The front wheel of a three-wheeled toy car hangs on this part, from one side only.

- Datum: drum axis at the centre plane; x along the nose, which slopes 23° down; y square to it; z to the left; mm.
- Wheel: 25 across, centred at (42.9, 1.2), z 0; hub face at z 2.6. It turns with a headed 1.5 pin, whose head bears at z 7.6.
- Body beam: left face at z 3, from x 13 to 29.4; top at y 2.6, or 1.3 beyond x 25; underside at −2.4 at x 13, −1.2 from x 20 and −0.3 from x 25.7, where a cheek closes the far side from z −2.1. Holes of 1.8 at (15, 0.7) and (22.5, 0.7); a 1.4 × 8 screw at (18.8, 0.4).
- Cowl's inner wall: z 5.4 at x 13, z 5.1 at x 24.
- Load: 8.8 N vertically at the wheel, with 7 N sideways at the floor if it skids.
- 0 to 60 °C, 100,000 a year.

The cowl leaves about 2 mm beside the beam, so the arm starts as a 1.9 mm plate and gains its strength elsewhere. It is polycarbonate, injection-moulded from dried granules, since damp ones make it brittle, and parted at the face on the beam.

Past the cowl's side wall a rib 2 mm high runs to the wheel, where a 12 mm disc carries a bearing 4.7 mm long with a 1.65 bore.

The sideways load twists the plate off the beam. Two pegs and one screw alone would leave that to the thin floor under the screw head, 0.9 mm. So a key reaches 5 mm across under the beam's tip, and a flange up to 1.2 mm thick runs under the beam past the screw to the rear end. The plate also swells by 0.4 mm toward the rear, as far as the cowl allows.

The plate beside the screw recess remains the weak spot: I estimate 34 to 41 MPa in a skid, against ABS's 42 at room temperature. At 60 °C ABS keeps only about 28, so a hot arm of ABS would yield in a skid, 6 to 13 MPa over. That is why the arm is polycarbonate, which keeps about 50 at 60 °C, 9 to 16 MPa above the estimate. It needs a test.

The model, in CadQuery:

```python
"""Front arm, of polycarbonate, because ABS would yield in a skid at 60 °C. x runs along the nose from the drum axis. The arm is drawn with z to the left of the centre plane and mirrored at the end, so in the finished solid z points right; the wheel hangs on its right."""

from math import atan2, cos, degrees, hypot, radians, sin, tan
import cadquery as cq

WHEELBASE = 65
LEG_LENGTH, LEG_ANGLE = 29.6, 32  # rear axle to drum axis
NOSE_ANGLE = 23
WALL = 1.2
DRAFT = 0.6
PEG_D, PEG_PLAY = 1.8, 0.1  # the pegs only locate; the screw holds the arm
PLAY = 0.15
FLOAT = 0.15  # end float on each side
LEAD_IN = 0.3
SCREW_CLEAR_D = 1.6
SCREW_RECESS_D = 3.2
PIN_D = 1.5
PIN_LENGTH = 9
PIN_SEAT = 4
HUB_END = 2.6
BOSS_R = 2.2
BEAM_HALF, BEAM_LOW, BEAM_TOP, BEAM_STEP, BEAM_END = 3, -1.2, 2.6, 24.4, 29.4
TIP_TOP, TIP_LOW, TIP_CHEEK = 1.3, -0.3, 0.9
KEY_START, KEY_LOW = 25.7, -1.9
BELLY = [(5.6, -5.3), (11.6, -2.8), (20, BEAM_LOW)]  # the blend from the drum into the beam
ARM_PEGS = (15, 22.5)
BEAM_SCREW = (18.8, 0.4)
ARM_THICKNESS, ARM_DISC_R, ARM_RIB, ARM_RIB_WIDTH, ARM_LOW = 1.9, 6, 2, 2.6, -3.4
ARM_START, ARM_SCREW_SEAT, ARM_SWELL = 13, 3.9, 0.4
ARM_FLANGE_TAIL, ARM_FLANGE_TAPER = -2.5, 35  # the flange follows the belly to the arm's rear end, and narrows to nothing there
NOSE_END = 27.9
SIDE_GAP = 0.1


def polar(radius, angle, at=(0, 0)):
    return (at[0] + radius * cos(radians(angle)), at[1] + radius * sin(radians(angle)))


def turned(point, angle, at=(0, 0)):
    return polar(point[1], angle + 90, polar(point[0], angle, at))


AXLE = polar(LEG_LENGTH, LEG_ANGLE + 180)
FRONT_AXLE = (AXLE[0] + WHEELBASE, AXLE[1])
AXLE_ON_ARM = turned(FRONT_AXLE, NOSE_ANGLE)
BEAM_MID = (BEAM_LOW + BEAM_TOP) / 2
AXLE_TIP = PIN_SEAT - HUB_END  # beyond the wheel's middle


def level(z):
    return cq.Workplane("XY", origin=(0, 0, z))


def post(at, radius, start, end, taper=0):
    """A round boss or hole along z, which narrows by taper from start to end."""
    height = abs(end - start)
    base, direction = cq.Vector(*at, start), cq.Vector(0, 0, end - start)
    if taper:
        return cq.Solid.makeCone(radius, radius - height * tan(radians(taper)), height, base, direction)
    return cq.Solid.makeCylinder(radius, height, base, direction)


def peg(at, radius, start, end):
    """A peg along z with a lead-in at its end."""
    neck = end - LEAD_IN if end > start else end + LEAD_IN
    return cq.Workplane(obj=post(at, radius, start, neck)).union(post(at, radius, neck, end, taper=30))


def bore(at, diameter, mouth, end):
    """A hole along z with a lead-in at its mouth."""
    lead_end = mouth + (LEAD_IN if end > mouth else -LEAD_IN)
    return cq.Workplane(obj=post(at, diameter / 2, mouth, end)).union(
        post(at, diameter / 2 + LEAD_IN * tan(radians(30)), mouth, lead_end, taper=30)
    )


face, boss_end = BEAM_HALF + ARM_THICKNESS, PIN_LENGTH - AXLE_TIP - FLOAT
flange_knee, flange_top = BELLY[-1][0], BEAM_LOW - SIDE_GAP

# under the beam; it bridges the screw's recess
flange = (
    level(BEAM_HALF)
    .polyline([
        (ARM_START, ARM_FLANGE_TAIL), (ARM_START, ARM_LOW), (flange_knee, flange_top - WALL), (BEAM_END, flange_top - WALL),
        (BEAM_END, flange_top), (flange_knee, flange_top),
    ])
    .close()
    .extrude(-BEAM_HALF, taper=DRAFT)
)
flange_cut = (
    cq.Workplane("XZ")
    .polyline([
        (ARM_START, BEAM_HALF),
        (ARM_START + 2 * BEAM_HALF / tan(radians(ARM_FLANGE_TAPER)), -BEAM_HALF),
        (ARM_START - 1, -BEAM_HALF),
    ])
    .close()
    .extrude(10, both=True)
)
flange = flange.cut(flange_cut)

plate = (
    level(BEAM_HALF)
    .polyline([
        (ARM_START, BEAM_TOP), (ARM_START, ARM_LOW), (AXLE_ON_ARM[0], ARM_LOW), (AXLE_ON_ARM[0], AXLE_ON_ARM[1] + 4.5),
        (BEAM_END, TIP_TOP), (NOSE_END, TIP_TOP), (BEAM_STEP, BEAM_TOP),
    ])
    .close()
    .extrude(ARM_THICKNESS)
)
disc = level(BEAM_HALF).moveTo(*AXLE_ON_ARM).circle(ARM_DISC_R).extrude(ARM_THICKNESS)

# the plate thickens toward its rear end, inside the nose's wall
swell = (
    cq.Workplane("XZ", origin=(0, BEAM_TOP, 0))
    .polyline([(ARM_START, face), (BEAM_STEP, face), (ARM_START, face + ARM_SWELL)])
    .close()
    .extrude(BEAM_TOP - ARM_LOW)
)

# stiffening rib
rib_x, rib_y = AXLE_ON_ARM[0] - NOSE_END, AXLE_ON_ARM[1] - TIP_LOW
rib = (
    level(face)
    .moveTo(NOSE_END + rib_x / 2, TIP_LOW + rib_y / 2)
    .slot2D(hypot(rib_x, rib_y) + ARM_RIB_WIDTH, ARM_RIB_WIDTH, degrees(atan2(rib_y, rib_x)))
    .extrude(ARM_RIB)
)

# key under the tip of the beam
key = (
    level(BEAM_HALF)
    .moveTo(KEY_START + SIDE_GAP, KEY_LOW)
    .rect(BEAM_END - KEY_START - SIDE_GAP, TIP_LOW - KEY_LOW, centered=False)
    .extrude(-(2 * BEAM_HALF - TIP_CHEEK - SIDE_GAP), taper=DRAFT)
)

arm = plate.union(disc).union(swell).union(rib).union(key).union(flange)
for x in ARM_PEGS:
    arm = arm.union(peg((x, BEAM_MID), (PEG_D - PEG_PLAY) / 2, BEAM_HALF, 0.2))
arm = (
    arm
    .cut(post(BEAM_SCREW, SCREW_RECESS_D / 2, ARM_SCREW_SEAT, face + ARM_SWELL))
    .cut(post(BEAM_SCREW, SCREW_CLEAR_D / 2, BEAM_HALF, ARM_SCREW_SEAT))
    .union(post(AXLE_ON_ARM, BOSS_R, HUB_END + FLOAT, boss_end))
    .cut(bore(AXLE_ON_ARM, PIN_D + PLAY, boss_end, HUB_END))
)

result = arm.mirror("XY")
```
